Two of these guide the table of a 200 mm slide, so we need 4,000 a year. Recirculating ball bushes of 12 mm bore run directly on the surface, in a dusty workshop.

Datum: inner face of the motor plate.
- The motor plate has a 12 H7 socket, 5 mm deep. Behind it are 5 mm of plate with a 5.5 mm hole on the axis, countersunk from outside.
- A bearing plate with a 12 H7 hole stands from 28 to 43 mm.
- The end plate's inner face is at 310 mm, with a 12 H7 socket 5.5 mm deep.

The shaft must be held lengthwise at the motor plate only, and be free to grow at the other end. Its share of the payload is 147 N, at worst in the middle of the 267 mm clear span.

Balls rolling on the surface need it hard, and the dust and air ask for protection, so I use ready-made hardened, ground and chromed shafting, 12 mm g6. It slides into the H7 holes without further grinding.

The length is 320 mm. That fills the motor plate's socket and leaves 0.5 mm in the far one for growth. Both ends are faced and have 0.5 mm chamfers to enter the bushes.

Only the motor end has a thread: M5, 14 mm deep, cut in the soft core, so that a countersunk screw can pull the shaft against its socket.

At mid-span 147 N bends the shaft with 147 × 267 / 4 = 9.8 N m, or 58 MPa. Strength is ample; sag is the limit, up to 0.28 mm if the sockets give no stiffness.

The part in CadQuery (millimetres):

```python
"""Guide shaft. z = 0 is the tapped end, on the floor of the motor plate's socket, 5 mm behind that plate's inner face."""

import math
import cadquery as cq

SPAN = 267  # from the end plate to the bearing plate
COUPLING_GAP = 28  # from the bearing plate to the motor plate
LEAD_IN = 0.5  # chamfer at the shaft's ends
DRILL_POINT = 140
PITCH = {2.5: 0.45, 3: 0.5, 4: 0.7, 5: 0.8}
BEARING_PLATE_T = 15
BASE_L = SPAN + BEARING_PLATE_T + COUPLING_GAP
SHAFT_D = 12
SHAFT_PLAY = 0.02  # g6 in H7
SOCKET_DEPTH = 5
SHAFT_L = BASE_L + 2 * SOCKET_DEPTH
SHAFT_SCREW = 5
SHAFT_TAP_DEPTH, SHAFT_DRILL_DEPTH = 14, 17


def tap_drill(d):
    return d - PITCH[d]


def point_length(d):
    """Height of a drill's cone."""
    return d / 2 / math.tan(math.radians(DRILL_POINT / 2))


def turned(*profile):
    """A solid of revolution about z, from (diameter, z) corners."""
    return (
        cq.Workplane("XZ")
        .polyline([(d / 2, z) for d, z in profile])
        .close()
        .revolve(360, (0, 0), (0, 1))
    )


def tapped_hole(d, depth, drilled):
    """The room of a blind tapped hole, from z = 0 upward; it ends in the drill's point."""
    core = tap_drill(d)
    return turned((0, 0), (d, 0), (d, depth), (core, depth), (core, drilled), (0, drilled + point_length(core)))


shaft = (
    cq.Workplane("XY")
    .circle((SHAFT_D - SHAFT_PLAY) / 2)
    .extrude(SHAFT_L)
    .edges("%CIRCLE")
    .chamfer(LEAD_IN)
    .cut(tapped_hole(SHAFT_SCREW, SHAFT_TAP_DEPTH, SHAFT_DRILL_DEPTH))
)

result = shaft
```
